The tail of an unmanned aircraft plugs onto two booms at every rigging. In each printed plastic tail pod, something must guide the boom's metal end and take the wear.

All lengths in mm from the pod's mouth:
- Boom end: 26 diameter, 80 long; slides in by hand without rattling.
- A sprung plunger with a 4 mm pin enters from the side at 18.
- An M5 screw, turned by hand, passes in at 52 on the same side and pulls the boom end against this part to take up play.
- A connector's face stands at 80.8.
- The pod is only 35 across outside and needs some wall of its own.
- Tail load: 150 N, acting about 75 behind the mouth.
- Two per aircraft, 240 a year.

With the load acting inside the length of the joint, bending is small. Wear and clamping decide: a hand-tightened screw and a steel pin would soon mark and creep into printed plastic. So I line the pod with a bonded sleeve of 6061, bored and turned from bar.

The bore is 26.06 mm, which lets the boom end slide with little play. A 0.6 mm chamfer at the mouth helps it start. The outside is 29 mm, a wall of about 1.5 mm, and that leaves 3 mm a side within the pod's 35 mm. The sleeve is 80.7 mm long, so it guides the whole boom end and stops just short of the connector.

Two cross holes are drilled in a jig, in one wall only: 4.2 mm for the plunger's pin and 5.5 mm for the screw. The screw's head bears on the metal round its hole. Anodising hardens the surface and helps the glue.

CAD program (FreeCAD, mm):

```python
"""Tail socket. Bonded in the tail pod, about its mouth. The boom's ferrule slides in it, and plunger and ring screw bear on it."""

import FreeCAD as App
import Part
from FreeCAD import Vector

BOND = 0.1  # glue line
SEAM = 0.8  # gap round covers and between modules
CLEAR = {2.2: 2.5, 2.5: 2.9, 2.9: 3.2, 3: 3.4, 4: 4.5, 5: 5.5, 6: 6.6, 8: 8.5}  # holes that screws pass
FERRULE_D = 26
FERRULE_OUT = 80
FERRULE_LOCK, FERRULE_SCREW = 18, 52  # a sprung plunger locks each joint, and a ring screw takes up its play
PLUNGER_HOLE = 4.2
TAIL_SOCKET_D = 29  # a bonded metal sleeve takes the boom's ferrule


def turn(profile):
    """A profile of (radius, z) turned about z."""
    points = [Vector(r, 0, z) for r, z in profile]
    face = Part.Face(Part.makePolygon(points + points[:1]))
    return face.revolve(Vector(0, 0, 0), Vector(0, 0, 1), 360)


SOCKET_HOLES = ((FERRULE_LOCK, PLUNGER_HOLE), (FERRULE_SCREW, CLEAR[5]))

inner, outer, length = (FERRULE_D + 0.06) / 2, TAIL_SOCKET_D / 2, FERRULE_OUT + SEAM - BOND
p = turn([(inner + 0.6, 0), (outer, 0), (outer, length - 0.4), (outer - 0.4, length), (inner, length), (inner, 0.6)])
for z, d in SOCKET_HOLES:
    p = p.cut(Part.makeCylinder(d / 2, 5, Vector(outer - 4, 0, z), Vector(1, 0, 0)))

result = p
Part.show(result)
```
